Strong springs balance a tilting camera and move close under its platform. This guard turns with the platform and keeps fingers out at every angle.

Datum: tilt axis, platform level.

- Platform underside: 73 mm up, with two M4 threads on the centre line, 21 mm before and behind the axis.
- Side plates of the cradle: inner faces at ±69.3 mm.
- The moving balance parts sweep a radius of 54.8 mm.
- Fixed covers, front and rear, end at a radius of 60.4 mm, 14° above level. The platform tilts 36° each way. No gap may exceed 8 mm.
- From behind, a 6 mm bar must turn two capstans, 30 mm either side of the middle and 28 mm up. Their holes are 45° apart.
- Hands may lean on it.
- 40 a year.

The guard has to slide under fixed edges at every tilt, so it must be round about the tilt axis. Between the balance parts at 54.8 mm and the covers at 60.4 mm there is room for a shell from 56 to 58.5 mm radius, a wall of 2.5 mm. It is 137 mm long and clears each side plate by 0.8 mm.

Curved shell, foot and deep screw wells in one piece would need a mould. Sintered PA12 needs none at 40 a year, but it is too weak for a leaning hand. With the platform's rear up, the wall below the bar's slots lies bare. It hangs on 33 mm of shell: 8 mm between the slots and 12.5 mm at each end. A push of 100 N, 30 mm below the slots, puts 3000 N mm on 33 × 2.5² / 6 = 34 mm³, or 87 MPa; PA12 breaks at about 50 MPa.

So the guard is laser-melted in aluminium AlSi10Mg, which needs no mould either and yields at about 200 MPa. Its foot is 60 mm wide: the same push acts 52 mm below the foot's edge, and 5200 N mm on 60 × 2.5² / 6 = 62.5 mm³ is 83 MPa. A foot of 16 mm would hold the two screws, but leave 312 MPa in the shell at its edge.

The shell ends 18 mm below the axis. At full tilt its edge just leaves the fixed cover and opens a slit of about 4 mm.

Two slots, 52 × 7 mm, admit the bar. They let it swing a little over 45°, enough to reach the capstan's next hole. A foot on top, 60 mm wide, meets the platform; its M4 screws go in from inside, with 5 mm of wall under their heads.

The model, in CadQuery:

```python
"""Cradle shield, laser-melted in AlSi10Mg. Turns under the fixed covers' edges, and keeps hands from the springs at every tilt."""

import cadquery as cq

BOTH = (-1, 1)
CLEAR = {3: 3.4, 4: 4.5, 5: 5.5, 6: 6.6, 8: 9, 10: 11}
CAP_HEAD = {3: 5.5, 4: 7, 5: 8.5, 6: 10, 8: 13, 10: 16}
PLATFORM_RISE = 73
CRANK = 42
BAR_X = 30
BEAM_SQ = 19.05
CAPSTAN_T = 9
TOMMY_D = 6
CAPSTAN_Z = CRANK - BEAM_SQ / 2 - CAPSTAN_T / 2
SHIELD_R, SHIELD_T, SHIELD_HALF, SHIELD_DROP, SHIELD_SCREWS = 58.5, 2.5, 68.5, 18, [(0, -21), (0, 21)]


def rod(d, length):
    """A rod along x, from the shield's left end."""
    end = cq.Plane(origin=(-SHIELD_HALF, 0, 0), xDir=(0, 0, -1), normal=(1, 0, 0))
    return cq.Workplane(end).circle(d / 2).extrude(length)


def counterbore(points, z, m, depth, sunk):
    wide, r = CAP_HEAD[m] / 2 + 0.5 + 0.5 * (m > 6), CLEAR[m] / 2
    seat = cq.Workplane("XY", origin=(0, 0, z)).pushPoints(points)
    return seat.circle(r).extrude(depth).union(seat.circle(wide).extrude(sunk))


# the foot, wide enough for the shell to bear a leaning hand
foot = (
    cq.Workplane("XY", origin=(0, 0, 30))
    .rect(60, 56)
    .extrude(PLATFORM_RISE - 30)
    .edges("|Z")
    .fillet(4)
)

below = (
    cq.Workplane("XY", origin=(0, 0, -SHIELD_DROP))
    .rect(3 * SHIELD_HALF, 3 * SHIELD_R)
    .extrude(-SHIELD_R)
)

slots = (
    cq.Workplane("XZ")
    .pushPoints([(s * BAR_X, CAPSTAN_Z) for s in BOTH])
    .slot2D(52, TOMMY_D + 1)
    .extrude(SHIELD_R)
)

shield = (
    rod(2 * SHIELD_R, 2 * SHIELD_HALF)
    .union(foot)
    .cut(rod(2 * (SHIELD_R - SHIELD_T), 2 * SHIELD_HALF))
    .cut(below)
    .cut(slots)
    .cut(counterbore(SHIELD_SCREWS, PLATFORM_RISE - 25, 4, 25, 20))
)

result = shield
```
